- Carries a welding robot's forearm and turns it about its length.
- Datum: the plane that the forearm tube butts against; distances run rearward.
- Forearm tube: 87 mm socket, 25 deep, ahead of the datum; four M6 screws from outside, 12 ahead.
- Lip seal for a 90 mm shaft, 3 to 15.
- Ball bearings: 80 × 100 × 10 at 16 to 26, and 60 × 78 × 10 at 222 to 232, with a 0.5 mm shim before it.
- Gear wheel: 60 mm bore, 232 to 252, with a 6 mm keyway; then a slotted nut M55 × 2, 11 wide.
- End stop: an M6 screw's head, underneath at 102.
- A 20 mm shaft turns freely through the middle.
- Loads: 50 N m of torque; 100 N m of bending at the front bearing, twice that in motion.
- 1,000 a year.

The seats step down from front to back: 90 for the seal, 80, 66 between the bearings, 60, and the M55 thread. Bearings, wheel and nut therefore all go on from the rear or against a shoulder. The nut draws wheel, bearing and shim together, and the shim sets a light preload.

The shaft is turned from hollow C45 bar with a 45 mm bore. That clears the inner shaft and saves 3.6 kg over a solid one. In the 66 mm length, 200 N m gives 200,000 / 22,100 = 9 MPa.

The key carries 50 / 0.030 = 1,670 N, and its seat leaves 3.9 mm of wall over the bore. At the front an 87 mm spigot presses into the forearm tube, with four radial M6 threads. One more M6 thread underneath takes the stop screw.

The model, in CadQuery:

```python
"""Roll shaft. z runs forward along its axis and y up; the brief's datum is z = 122, so its distances are 122 - z."""

import math
import cadquery as cq

LEAD_IN = 0.5  # chamfer at seats and shaft ends
SNUG, TIGHT, DRIVEN = 0.01, 0.025, 0.05  # interference on diameter: half that of the bearings and the wheel; half that of the spigot; that of the spigot
SHIM_T = 0.5  # between the 66 shoulder and the rear bearing; picked to give the preload
DRILL_POINT = 140
PITCH = 1  # M6

BEARING_WIDTH = 10  # 61812
NOSE_X = 120
CHAMBER_FLOOR = -110
ROLL_STOP_X = 20
ROLL_LUG = (0, -33, ROLL_STOP_X)  # a screw's head under the roll shaft meets a screw from above, beyond the range
TUBE_START = 122
TUBE_SEAT = 87
KEY_WIDTH, KEY_LENGTH, KEY_SHAFT, KEY_Z = 6, 14, 60, -118  # DIN 6885 A, on the +x side of its shaft
ROLL_SHIM_X = CHAMBER_FLOOR + BEARING_WIDTH  # the shim is picked so that the nut preloads the two bearings lightly
ROOT_SCREWS, ROOT_SCREW_X = (45, 135, 225, 315), TUBE_START + 12
SCREW_D, SCREW_DEPTH = 6, 12

REAR, FRONT = -142, TUBE_START + 24
BORE_R = 45 / 2
BEARING_R = 60 / 2 + SNUG
WHEEL_R = 80 / 2 + SNUG
SPIGOT_R = TUBE_SEAT / 2 + TIGHT

# Half the section as (radius, z) points, its square outer corners chamfered
section = [
    (BORE_R + LEAD_IN, REAR),
    (27.5 - LEAD_IN, REAR),
    (27.5, REAR + LEAD_IN),
    (27.5, -126),
    (BEARING_R - LEAD_IN, -126),
    (BEARING_R, -126 + LEAD_IN),
    (BEARING_R, ROLL_SHIM_X + SHIM_T),
    (33 - LEAD_IN, ROLL_SHIM_X + SHIM_T),
    (33, ROLL_SHIM_X + SHIM_T + LEAD_IN),
    (33, NOSE_X - 24),
    (WHEEL_R - LEAD_IN, NOSE_X - 24),
    (WHEEL_R, NOSE_X - 24 + LEAD_IN),
    (WHEEL_R, NOSE_X - 14),
    (45 - LEAD_IN, NOSE_X - 14),
    (45, NOSE_X - 14 + LEAD_IN),
    (45, TUBE_START - LEAD_IN),
    (45 - LEAD_IN, TUBE_START),
    (SPIGOT_R, TUBE_START),
    (SPIGOT_R, FRONT - LEAD_IN),
    (SPIGOT_R - LEAD_IN, FRONT),
    (BORE_R + LEAD_IN, FRONT),
    (BORE_R, FRONT - LEAD_IN),
    (BORE_R, REAR + LEAD_IN),
]
shaft = cq.Workplane("XZ").polyline(section).close().revolve(360, (0, 0), (0, 1))

# Keyseat
key_floor = KEY_SHAFT / 2 - 0.6 * KEY_WIDTH
keyseat = (
    cq.Workplane("YZ", origin=(key_floor, 0, KEY_Z))
    .slot2D(KEY_LENGTH, KEY_WIDTH, 90)
    .extrude(KEY_WIDTH)
)
shaft = shaft.cut(keyseat)

# Tapped holes for the root screws, each with its pilot and drill point
core_r = (SCREW_D - PITCH) / 2
thread_end = SPIGOT_R - SCREW_DEPTH
pilot_end = thread_end - 3 * PITCH
tip = pilot_end - core_r / math.tan(math.radians(DRILL_POINT / 2))
root_hole = (
    cq.Workplane("XZ", origin=(0, 0, ROOT_SCREW_X))
    .polyline([
        (SPIGOT_R, 0),
        (SPIGOT_R, SCREW_D / 2),
        (thread_end, SCREW_D / 2),
        (thread_end, core_r),
        (pilot_end, core_r),
        (tip, 0),
    ])
    .close()
    .revolve(360, (0, 0), (1, 0))
)
for angle in ROOT_SCREWS:
    shaft = shaft.cut(root_hole.rotate((0, 0, 0), (0, 0, 1), angle))

# Tapped hole for the lug screw, through the lower wall
lug_hole = cq.Workplane("XZ", origin=ROLL_LUG).circle(SCREW_D / 2).extrude(-SCREW_DEPTH)
shaft = shaft.cut(lug_hole)

result = shaft
```
